- Joins a rotating wrist to the front of a telescopic boom on an underwater grabber, covers the wrist's front bearing, and takes the push of the cylinder that extends the boom.
- Datum: the wrist's axis, and the plane where housing and boom end flush.
- Housing: 120 mm across, twelve M6 threads on a 106 mm circle, the first at 15° from upright. The bearing's outer ring, 90 mm, ends flush with it. The housing is full of oil, and its end face takes flange sealant.
- Boom flange: M10 threads at ±81 by ±81 mm.
- Shaft: 70 mm, sealed by a 70 x 85 x 8 lip seal. Its 84 mm flange turns 30 mm ahead of the plane.
- Cylinder eye: 22 mm wide, 14 mm radius, for a 16 mm pin. The pin points at the wrist's axis, its middle 123 mm above it and 14 mm ahead of the plane. Push 27.6 kN.
- Seawater; 10 a year.

One plate can do all three jobs, and that keeps the cylinder's push out of any extra joint. The shaft's flange leaves 30 mm, so I make it 28 mm thick and keep 2 mm of running gap. It is milled from 6061-T6 plate and hard anodised.

The 81 mm bore is smaller than the bearing's ring, so the flat back face holds the ring in. At the front an 85 mm seat, 8 mm deep, takes the seal. Twelve 6.6 mm and four 11 mm holes match housing and boom.

The plate is 186 mm square, with a tongue rising to 146 mm. The cylinder's eye stands in a window through it, 23 x 52 mm, with corners for a 12 mm cutter. The pin goes in from the top into a blind hole and can't fall through. A 40 mm pin grips 8.5 mm each side of the window, so 27,600 / (2 x 8.5 x 16) = about 100 MPa in bearing, well under yield.

The part in CadQuery (millimetres):

```python
"""Boom nose. z runs forward along the wrist's axis and x points up; the plane where housing and boom end lies at z = 217."""

import cadquery as cq

CLEAR = {3: 3.4, 4: 4.5, 5: 5.5, 6: 6.6, 8: 9, 10: 11, 12: 13.5, 16: 17.5, 20: 22, 24: 26, 30: 33}
SEAT_GRIP = 0.03
PULL_DOWEL_L = 40
SMALL_PIN = 16
SMALL_WIDTH = 22
WRIST_L = 217
WRIST_NOSE = 28
WRIST_SHOULDER = 83
WRIST_SEAL = (70, 85, 8)
BOOM_FLANGE_SCREWS = 81
BOOM_RAM_Z = 123
EYE_GAP = SMALL_WIDTH + 1
NOSE_FRONT = WRIST_L + WRIST_NOSE

half, top = BOOM_FLANGE_SCREWS + 12, BOOM_RAM_Z + 23

# The bearing cover
nose = (
    cq.Workplane("XY", origin=(0, 0, WRIST_L))
    .polyline([(-half, -half), (half, -half), (half, -50), (top, -34), (top, 34), (half, 50), (half, half), (-half, half)])
    .close()
    .extrude(WRIST_NOSE)
)
nose = nose.edges("|Z and (not (<Y or >Y or <X))").fillet(10)
nose = nose.edges("|Z and (<Y or >Y)").fillet(12)

# A window for a cylinder's eye
window = (
    cq.Workplane("XY", origin=(BOOM_RAM_Z, 0, WRIST_L))
    .rect(EYE_GAP, 52)
    .extrude(WRIST_NOSE)
    .edges("|Z")
    .fillet(6.5)
)
nose = nose.cut(window)

# The bore with its seal seat
bore = cq.Workplane("XY", origin=(0, 0, WRIST_L)).circle((WRIST_SHOULDER - 2) / 2).extrude(WRIST_NOSE)
seat = cq.Workplane("XY", origin=(0, 0, NOSE_FRONT - WRIST_SEAL[2])).circle(WRIST_SEAL[1] / 2).extrude(WRIST_SEAL[2])
nose = nose.cut(bore).cut(seat)

# Screws of the wrist and of the boom's flange
wrist_screws = (
    cq.Workplane("XY", origin=(0, 0, WRIST_L))
    .polarArray(106 / 2, 15, 360, 12)
    .circle(CLEAR[6] / 2)
    .extrude(WRIST_NOSE)
)
flange_screws = (
    cq.Workplane("XY", origin=(0, 0, WRIST_L))
    .rarray(2 * BOOM_FLANGE_SCREWS, 2 * BOOM_FLANGE_SCREWS, 2, 2)
    .circle(CLEAR[10] / 2)
    .extrude(WRIST_NOSE)
)
nose = nose.cut(wrist_screws).cut(flange_screws)

# The reamed hole that grips the eye's pin, along x
pin = (
    cq.Workplane("YZ", origin=(BOOM_RAM_Z - PULL_DOWEL_L / 2 - 1, 0, WRIST_L + WRIST_NOSE / 2))
    .circle((SMALL_PIN - SEAT_GRIP) / 2)
    .extrude(PULL_DOWEL_L / 2 + 1 + 30)
)
nose = nose.cut(pin)

result = nose
```
